- An upright rib in the welded aluminium shell of a shaking table. It carries the deck between an inner tube and a post at the rim.
- Datum: the inner tube's axis at the deck's underside.
- Inner tube: 170 diameter, 330 long. Rim post: 110 diameter, 120 long, its axis 432 away.
- Sloping plates close the bays on both sides, one 8 thick and one 20. Their undersides run from 296.5 below the deck at the tube's axis to 96.5 at the post's. They are welded to this rib from outside.
- Load: one specimen foot above it, 17 kN up and down, up to 100 Hz.
- The bays must be able to share their air.
- The rib moves with the table, so weight counts.
- Quantity: 40 a year.

The shell is welded aluminium, so the rib is 6061-T6 plate too, laser-cut and used flat. It is 20 mm thick.

Between tube and post it is 292 mm long. The top edge is straight, for the deck. The lower edge slopes with the plates beside it and stands 14 mm below their undersides, which gives the outside welds a ledge to sit on. That makes the rib 271 mm deep at the tube and 136 mm at the post, where it hangs 16 mm below the post's end.

One round window of 110 mm saves weight where the rib is deep, and joins the two bays. Its centre lies 100 mm from the tube end, midway between the deck and the plates' undersides. There 115 mm of depth is left: 17 kN / (115 x 20) = 7 MPa of mean shear. The shallow end carries 6 MPa, so the window costs little strength.

The part in CadQuery (millimetres):

```python
"""Side rib: x from the inner tube's outside, 85 from its axis, toward the post; y up from the deck's underside; z from the middle of the thickness."""

import math
import cadquery as cq

DECK_T = 40
DECK_TOP = 1309.5
POST_D = 110
KEEL_D = 170
KEEL_R = 420
RIM_Y, SIDE_POST_X = 795, -185
RIB_T = 20
RIB_PROUD = 14
WINDOW_D = 110  # inner webs and their windows
SKIN_LOW = 973
SKIN_HIGH = 1173
DECK_Z = DECK_TOP - DECK_T

side_keel = (KEEL_R * math.cos(math.radians(-120)), KEEL_R * math.sin(math.radians(-120)))
side_post = (SIDE_POST_X, -RIM_Y)
length = math.dist(side_keel, side_post)
span = length - KEEL_D / 2 - POST_D / 2


def lower_edge(x):
    """A rib's lower edge follows the skins beside it, and stands proud of them."""
    return SKIN_LOW - RIB_PROUD + (SKIN_HIGH - SKIN_LOW) * (x + KEEL_D / 2) / length - DECK_Z


low, high = lower_edge(0), lower_edge(span)  # low, high: its lower edge at the two nodes' rims
holes = [(x, (lower_edge(x) + RIB_PROUD) / 2) for x in range(100, int(span * 0.6), 170)]

result = (
    cq.Workplane("XY")
    .polyline([(0, 0), (0, low), (span, high), (span, 0)])
    .close()
    .pushPoints(holes)
    .circle(WINDOW_D / 2)
    .extrude(RIB_T / 2, both=True)
)
```
